Design the single-start worm that drives a winch's bronze gear, in oil. Stations run along its axis from the point nearest the gear's axis. The gear's axis crosses 130.8 mm away. It has 40 right-hand teeth at a pitch radius of 100.34 mm, 8.4 mm thick there, with a 20° pressure angle. Its throat comes to 25.46 mm from the worm's axis and its roots to 36.96 mm. Backlash is to be 0.5 mm.

Taper roller bearings, 35 × 80 × 22.75 mm, have their outer faces at −132 and +89 mm; the worm enters through their 80 mm housing bores. The drive coupling is bored 31.75 mm for a 6.35 mm key, and the shaft ends at −208 mm. At the other end a brake hub plugs in with a 25 mm long hexagon, 18.85 mm across flats, held by a 3/8-16 screw reaching 47 mm past the bearing's outer face. Loads are 71 kN of thrust and 500 N m. Yearly need: 300.

The centre distance fixes the pitch diameter: 2 × (130.8 − 100.34) = 60.92 mm. One thread at the gear's pitch gives a lead of 15.76 mm. The outside is 70.92 mm, which clears the gear's roots by 1.5 mm and passes the 80 mm bores. The 48.4 mm root clears the throat by 1.25 mm.

The gear's teeth reach the worm over about 90 mm, so the thread is 96 mm long. Its grooves are wide, because the softer bronze needs the thicker teeth.

It is turned from 16MnCr5, case-hardened, ground on the journals and polished on the flanks. The input end sees 16 × 500,000/(π × 31.75³) = 80 MPa in torsion, before the keyseat's effect.

The worm stops at its rear bearing, 297 mm long overall. The hexagon socket is broached there, 19.05 mm across flats, above a drilled hole that gives the chips room. The screw's thread lies below that.

The part in FreeCAD (millimetres):

```python
"""Worm."""

import FreeCAD as App
import Part
from FreeCAD import Vector
from math import asin, cos, pi, radians, sin, sqrt, tan

IN = 25.4
UNC_38 = (9.53, IN / 16, 8, 10.3)
EDGE = 0.8
MODULE = 5
PRESSURE = 20
WORM_PD, THICKEN = 60.92, 1  # the bronze teeth are thickened at the cost of the hardened thread
LEAD_ANGLE = asin(MODULE / WORM_PD)
LEAD = pi * MODULE / cos(LEAD_ANGLE)
WORM_OD, WORM_ROOT, WORM_NECK, THREAD_L, GROOVE_W = WORM_PD + 2 * MODULE, WORM_PD - 2.5 * MODULE, 47, 96, 3.4 + THICKEN
GROOVE_START = -4.25 * LEAD
BEARING_ID = 35
BEARING_W = 22.75
INPUT_D, INPUT_Y, FRONT_Y = 1.25 * IN, -208, -132  # input: 1-1/4 in shaft with a 1/4 in square key, ASME B17.1
REAR_Y = 89  # the worm ends at its rear bearing to fit the lathe, and the brake hub plugs into it
SHANK_AF, SHANK_L, SHANK_HOLE, SHANK_TAP = 0.75 * IN, 25, (19.5, 31), (51, 56)  # a hexagon socket, with chip room and a thread below it
KEY, KEY_L, INPUT_KEY_Y = 0.25 * IN, 1.5 * IN, -182
INPUT_SEAT = Vector(0, -sqrt(INPUT_D ** 2 - KEY ** 2) / 2, INPUT_KEY_Y)  # level with the keyseat's edges


def polygon_face(points):
    return Part.Face(Part.makePolygon(points + points[:1]))


def spin(points):
    """Revolves a half section of (radius, height) about z."""
    section = polygon_face([Vector(r, 0, z) for r, z in points])
    return section.revolve(Vector(0, 0, 0), Vector(0, 0, 1), 360)


def rod(d, z0, z1):
    return Part.makeCylinder(d / 2, z1 - z0, Vector(0, 0, z0))


def drill(d, depth):
    """A drilled hole with its point, down from the origin."""
    return spin([(0, 1), (d / 2, 1), (d / 2, -depth), (0, -depth - 0.3 * d)])


def broken(r, z0, z1, edge=EDGE):
    """A turned diameter from z0 up to z1, with both edges chamfered; a negative edge gives a bore's."""
    return [(r - edge, z0), (r, z0 + abs(edge)), (r, z1 - abs(edge)), (r - edge, z1)]


def worm_blank(stock=0):
    """As turned; with stock on the journals, before grinding. Its z is the station along the worm's axis."""
    seat, shaft, neck, tip, end = (BEARING_ID + 0.02) / 2 + stock, INPUT_D / 2 + stock, WORM_NECK / 2, WORM_OD / 2, THREAD_L / 2
    blank = spin([(0, INPUT_Y), *broken(shaft, INPUT_Y, 0)[:2], (shaft, FRONT_Y), *broken(seat, FRONT_Y, 0)[:2], (seat, FRONT_Y + BEARING_W),
                  (neck, FRONT_Y + BEARING_W), (neck, -end), (tip, 4 - end), (tip, end - 4), (neck, end), (neck, REAR_Y - BEARING_W),
                  (seat, REAR_Y - BEARING_W), *broken(seat, 0, REAR_Y)[2:], (0, REAR_Y)])
    rear = Vector(0, 0, REAR_Y)
    blank = blank.cut(drill(*SHANK_HOLE).translated(rear))
    blank = blank.cut(drill(UNC_38[2], SHANK_TAP[1]).translated(rear))
    return blank.cut(rod(UNC_38[0], -SHANK_TAP[0], 1).translated(rear))


# Its flanks are case-hardened and then polished, for want of a thread grinder
depth = (WORM_OD - WORM_ROOT) / 2 + 1
flare = GROOVE_W / 2 + depth * tan(radians(PRESSURE))
section = [(0, -GROOVE_W / 2), (depth, -flare), (depth, flare), (0, GROOVE_W / 2), (0, -GROOVE_W / 2)]
profile = Part.makePolygon([Vector(WORM_ROOT / 2 + x, 0, z) for x, z in section])
helix = Part.Wire(Part.makeLongHelix(LEAD, 8 * LEAD, WORM_ROOT / 2, 0))
groove = helix.makePipeShell([profile], True, True)
worm = worm_blank().cut(groove.translated(Vector(0, 0, GROOVE_START)))

# An end-milled seat for a square key
r, h = KEY / 2, KEY_L / 2
slot = Part.Wire([
    Part.LineSegment(Vector(r, 0, -h), Vector(r, 0, h)).toShape(),
    Part.Arc(Vector(r, 0, h), Vector(0, 0, h + r), Vector(-r, 0, h)).toShape(),
    Part.LineSegment(Vector(-r, 0, h), Vector(-r, 0, -h)).toShape(),
    Part.Arc(Vector(-r, 0, -h), Vector(0, 0, -h - r), Vector(r, 0, -h)).toShape(),
])
keyway = Part.Face(slot).extrude(Vector(0, -2 * KEY, 0)).translated(INPUT_SEAT + Vector(0, KEY / 2, 0))

corner = SHANK_AF / cos(pi / 6) / 2
hexagon = [Vector(corner * cos(i * pi / 3), corner * sin(i * pi / 3), REAR_Y - SHANK_L - 1) for i in range(6)]
socket = polygon_face(hexagon).extrude(Vector(0, 0, SHANK_L + 1))

result = worm.cut(keyway).cut(socket)
Part.show(result)
```
